- Two of these wall in the steep middle of a magnetic chip conveyor, one on each side: 300 a year.
- Datum: x from the tail edge, z above the floor, in mm.
- The bed's top face climbs at 60° from x 815, z 368.5 for 763, then levels out round radius 508 at x 1636, z 1283. The plate's rim lies 4.1 below it, flush with a gasketed flange.
- Lower joint: square to the bed at the foot of the climb. Upper joint: upright at x 1636, down to z 1016. The back sheet, 3 thick, turns toward the head at x 1325, z 972.
- Inside, magnet bars 46 high climb with their faces 6 below the bed's top, and return beneath with 13 to spare over the back sheet. A 16 brace crosses between the two runs.
- An inspection coupling of 35 diameter reaches 14 inside the wall. It must stay between 34 and 99 below the bed's top, clear of rail and chain.
- Oil splashes inside, coolant outside. Neighbours are mild steel.

What runs inside sets this plate's depth. Measured down from the bed's top there are 6 to the climbing bar, 46 of bar, 26 for the brace, 46 of returning bar, 13 of clearance and 3 of back sheet. That makes 140. The brace then has about 5 free on each side. With the rim 4.1 down, the plate is 135.9 wide along the climb.

It is laser cut from 3 mm S235. The rim has to follow a straight and a 60° arc closely, because the flange under the bed's gasket is welded flush with it, and one cut gives both. S235 welds to the neighbouring mild steel without special care.

Below the crown the plate deepens to 263, where the back turns away toward the head.

The coupling's hole is 35.2 across, centred 77 below the bed's top. The coupling then reaches 94.5 down, 4 short of the returning chain's rollers. The plate is flat and has no handed feature, so one cutting file serves both sides.

CAD program (CadQuery, mm):

```python
"""Incline side, drawn flat: x from the tail edge, y the height above the floor, the middle of the thickness on z = 0."""

from math import cos, radians, sin, tan
import cadquery as cq

BED_T = 2.5
GASKET_T = 1.6
INFEED_Z, CROWN_Z = 140, 1283
TAIL_WALL_X, INFEED_L = 25, 394
INCLINE = 60  # degrees: the rise
LOWER_R, UPPER_R = 457, 508
BODY_DEPTH = 140
WALL = 3
KNEE_Z, CHIN_Z = 972, 1016
PLUG_S = 1287
PLUG_DEPTH = 77
PLUG_BOSS_D = 35

SLOPE = radians(INCLINE)
INCLINE_L = (CROWN_Z - INFEED_Z - (LOWER_R + UPPER_R) * (1 - cos(SLOPE))) / sin(SLOPE)
INCLINE_S = TAIL_WALL_X + INFEED_L + LOWER_R * SLOPE
NECK_S = INCLINE_S + INCLINE_L


def point(s, rise=0):
    """x and z at s along the bed, on its straight incline, rise to its left."""
    run = s - INCLINE_S
    x = TAIL_WALL_X + INFEED_L + LOWER_R * sin(SLOPE)
    z = INFEED_Z + LOWER_R * (1 - cos(SLOPE))
    return x + run * cos(SLOPE) - rise * sin(SLOPE), z + run * sin(SLOPE) + rise * cos(SLOPE)


CROWN_X = point(NECK_S)[0] + UPPER_R * sin(SLOPE)
RIM = -BED_T - GASKET_T  # rise of the flanges' top face
RIM_R = UPPER_R + RIM
BOOT_SEAM = point(INCLINE_S, -BODY_DEPTH)
HEEL_X = BOOT_SEAM[0] - BOOT_SEAM[1] / tan(SLOPE)
KNEE = (HEEL_X + KNEE_Z / tan(SLOPE), KNEE_Z)

side = (
    cq.Workplane("XY")
    .moveTo(*point(INCLINE_S, RIM))
    .lineTo(*point(NECK_S, RIM))
    .threePointArc(
        (CROWN_X - RIM_R * sin(SLOPE / 2), CROWN_Z - UPPER_R + RIM_R * cos(SLOPE / 2)),
        (CROWN_X, CROWN_Z + RIM),
    )
    .lineTo(CROWN_X, CHIN_Z)
    .lineTo(*KNEE)
    .lineTo(*BOOT_SEAM)
    .close()
    .pushPoints([point(PLUG_S, -PLUG_DEPTH)])
    .circle(PLUG_BOSS_D / 2 + 0.1)
    .extrude(WALL / 2, both=True)
)

result = side
```
